- An arc round a tree trunk, on which a cutter's carriage travels from 25° to 205°. Radii are from the trunk's axis, heights from the arc's middle plane.
- Rollers run on radii 134 and 142 mm, at heights from 17 to 25 mm above and below. Their flanges pass at 25.1 mm.
- Pinion: module 2, 18 teeth, 20 mm wide, axis at radius 166 mm.
- A foot holds one end from inside, at radius 126 mm: M5 screws at 4.5° and 17.5°, 8 mm above and below the middle, and Ø4 dowels at 8° and 14°.
- The foot's other half is screwed and dowelled to the tool plate, whose edge lies along the 0° line, from 134 to 146 mm from the axis.
- End stops at 8° and 222°. Sensors below look for steel pins at 20° and 210°, on radius 138 mm.
- A 200 mm trunk must enter from the side.
- Load: 100 N toward or away from the axis, 90 mm above the middle plane. Low weight.
- 20 a year.

The pinion's place fixes 148 teeth to the full circle. So I turn a whole ring from 6061-T6, hob it, and mill the mouth out last. A closed ring is easy to hold and stays round.

Two ridges, 8 mm thick and 50 mm tall overall, give the rollers their tracks. Between them a body of 18.5 × 30 mm gives stiffness and stays 2 mm clear of the rollers. 100 N at a lever of 138 mm bends it with 8 MPa, and the tilt from the load's height adds less than that, so it is sized by how little it gives.

The arc ends at 228°, just past the last stop. From 218° the body is milled back inside, almost flush with the ridge, to widen the mouth.

The other end is set back by 0.5 mm from the 0° line, where the tool plate's edge lies. If it ended right on that line there would be no gap, and a tenth too much on either part could keep the foot's dowels from going in.

The stops are M4 screws in the upper ridge. The sensors' pins are pressed into the lower one, since they wouldn't tell one stretch of aluminium from another.

The part in FreeCAD (millimetres):

```python
"""Rail."""

import FreeCAD as App
import Part
from FreeCAD import Vector
from math import acos, cos, degrees, pi, radians, sin, tan

PITCH = {2: 0.4, 2.5: 0.45, 3: 0.5, 4: 0.7, 5: 0.8, 6: 1, 8: 1.25, 10: 1.5}
PRESS = 0.01
GAP = 0.5
MODULE = 2
RAIL_TEETH = 148
BACKLASH = 0.15
RAIL_IN, RAIL_OUT, RAIL_HIGH, TEETH_HIGH, RAIL_ARC, RAIL_STOPS = 134, 142, 50, 20, 228, (8, 222)
RAIL_BODY, BODY_HIGH = (126, 144.5), 30  # between the two ridges that the rollers grip
BODY_END, BODY_RUN_OUT = 218, 20  # its inner side ends here, and leaves the mouth wide
RAIL_START = degrees(GAP / RAIL_IN)  # the first end stands clear of the tool plate's edge, which lies at 0 degrees
CARRIAGE_RANGE = (25, 205)
FOOT_IN = 110
FOOT_SCREWS_AT, FOOT_PINS_AT, FOOT_PIN = ((-42, -26), (4.5, 17.5)), ((-52, -14), (8, 14)), (4, 16)  # places on the tool plate, not used here, then degrees along the rail; the dowel's diameter and length
FOOT_ROWS = (-8, 8)
FOOT_PIN_DEEP = 7
SENSOR_ANGLE = 3.5
FLAG_BEYOND = 1.5
FLAG = (4, 10)
UP, DOWN = Vector(0, 0, 1), Vector(0, 0, -1)


def polar(r, angle, about=Vector(0, 0, 0)):
    return about + Vector(r * cos(radians(angle)), r * sin(radians(angle)), 0)


def arc(a, b, c):
    return Part.Arc(a, b, c).toShape()


def line(a, b):
    return Part.LineSegment(a, b).toShape()


def section(*points):
    """Half the section of a turned piece, through (diameter, z) or (diameter, z, chamfer)."""
    spots, path = [Vector(p[0] / 2, 0, p[1]) for p in points], []
    for k, (p, spot) in enumerate(zip(points, spots)):
        ways = [(spots[(k + step) % len(spots)] - spot).normalize() for step in (-1, 1)]
        path += [spot + way * p[2] for way in ways] if len(p) > 2 else [spot]
    return Part.Face(Part.makePolygon(path + path[:1]))


def slab(face, high):
    """A flat face made solid, half above and half below its level."""
    return face.translated(Vector(0, 0, -high / 2)).extrude(Vector(0, 0, high))


def hole(d, depth, place, way):
    return Part.makeCylinder(d / 2, depth, place, way)


def tapped(size, depth, place, way):
    """A blind thread, and its drill three pitches deeper."""
    return [
        hole(size, depth, place, way),
        hole(round(size - PITCH[size], 1), depth + 3 * PITCH[size], place, way),
    ]


def gear_outline(teeth):
    """The face of a gear with involute teeth at 20 degrees; tooth 0 stands on x."""
    pitch_r = MODULE * teeth / 2
    base, root, tip = pitch_r * cos(radians(20)), pitch_r - 1.25 * MODULE, pitch_r + MODULE

    def involute(r):
        return degrees(tan(acos(base / r)) - acos(base / r))

    def half(r):
        return degrees((pi * MODULE / 2 - BACKLASH) / 2 / pitch_r) + involute(pitch_r) - involute(r)

    edges = []
    for k in range(teeth):
        middle = 360 * k / teeth
        rise = [polar(r, middle - half(r)) for r in (root, (root + tip) / 2, tip)]
        fall = [polar(r, middle + half(r)) for r in (tip, (root + tip) / 2, root)]
        edges += [
            arc(*rise),
            line(rise[-1], fall[0]),
            arc(*fall),
            line(fall[-1], polar(root, middle + 360 / teeth - half(root))),
        ]
    return Part.Face(Part.Wire(edges))


def sector(r0, r1, a0, a1):
    middle = (a0 + a1) / 2
    return Part.Face(Part.Wire([
        arc(polar(r1, a0), polar(r1, middle), polar(r1, a1)),
        line(polar(r1, a1), polar(r0, a1)),
        arc(polar(r0, a1), polar(r0, middle), polar(r0, a0)),
        line(polar(r0, a0), polar(r1, a0)),
    ]))


RAIL_MID, RAIL_TIP = (RAIL_IN + RAIL_OUT) / 2, MODULE * (RAIL_TEETH + 2) - 0.2  # the blank is turned a little under the tip circle
FLAGS = [polar(RAIL_MID, end + way * (SENSOR_ANGLE + FLAG_BEYOND)) for end, way in zip(CARRIAGE_RANGE, (-1, 1))]


def rail_section(over_teeth):
    (inner, outer), ridge, body = RAIL_BODY, RAIL_HIGH / 2, BODY_HIGH / 2
    half = [(2 * inner, body, 0.5), (2 * RAIL_IN, body), (2 * RAIL_IN, ridge, 0.5), (2 * RAIL_OUT, ridge, 0.5), (2 * RAIL_OUT, body), (2 * outer, body, 0.5)]
    half += [(2 * outer, TEETH_HIGH / 2), (over_teeth, TEETH_HIGH / 2, 0.5)]
    return section(*half, *[(d, -z, *c) for d, z, *c in half[::-1]])


def body_run_out():
    """A curved slot with round ends."""
    w = BODY_RUN_OUT / 2
    r = RAIL_IN - GAP - w
    a0, a1 = BODY_END, RAIL_ARC + 2
    middle = (a0 + a1) / 2
    return Part.Face(Part.Wire([
        arc(polar(r + w, a0), polar(r + w, middle), polar(r + w, a1)),
        arc(polar(r + w, a1), polar(w, a1 + 90, polar(r, a1)), polar(r - w, a1)),
        arc(polar(r - w, a1), polar(r - w, middle), polar(r - w, a0)),
        arc(polar(r - w, a0), polar(w, a0 - 90, polar(r, a0)), polar(r + w, a0)),
    ]))


blank = rail_section(RAIL_TIP).revolve(Vector(0, 0, 0), UP, 360)
rail = blank.common(slab(gear_outline(RAIL_TEETH), 2 * RAIL_HIGH))  # the tips keep the chamfers of the turned blank

cuts = [
    slab(face, 2 * RAIL_HIGH)
    for face in (sector(FOOT_IN, RAIL_OUT + 20, RAIL_ARC, 360 + RAIL_START), body_run_out())
]

# the foot's screws and dowels, from the inner side outward
for z in FOOT_ROWS:
    for a in FOOT_SCREWS_AT[1]:
        cuts += tapped(5, 11, polar(RAIL_BODY[0] - 0.1, a, Vector(0, 0, z)), polar(1, a))
for a in FOOT_PINS_AT[1]:
    cuts.append(hole(FOOT_PIN[0] - PRESS, FOOT_PIN_DEEP + GAP, polar(RAIL_BODY[0] - 0.1, a), polar(1, a)))

# the stops from above, the flags from below
for a in RAIL_STOPS:
    cuts += tapped(4, 9, polar(RAIL_MID, a, Vector(0, 0, RAIL_HIGH / 2)), DOWN)
for place in FLAGS:
    cuts.append(hole(FLAG[0] - PRESS, FLAG[1] + GAP, place + Vector(0, 0, -RAIL_HIGH / 2), UP))

for cut in cuts:
    rail = rail.cut(cut)

result = rail
Part.show(result)
```
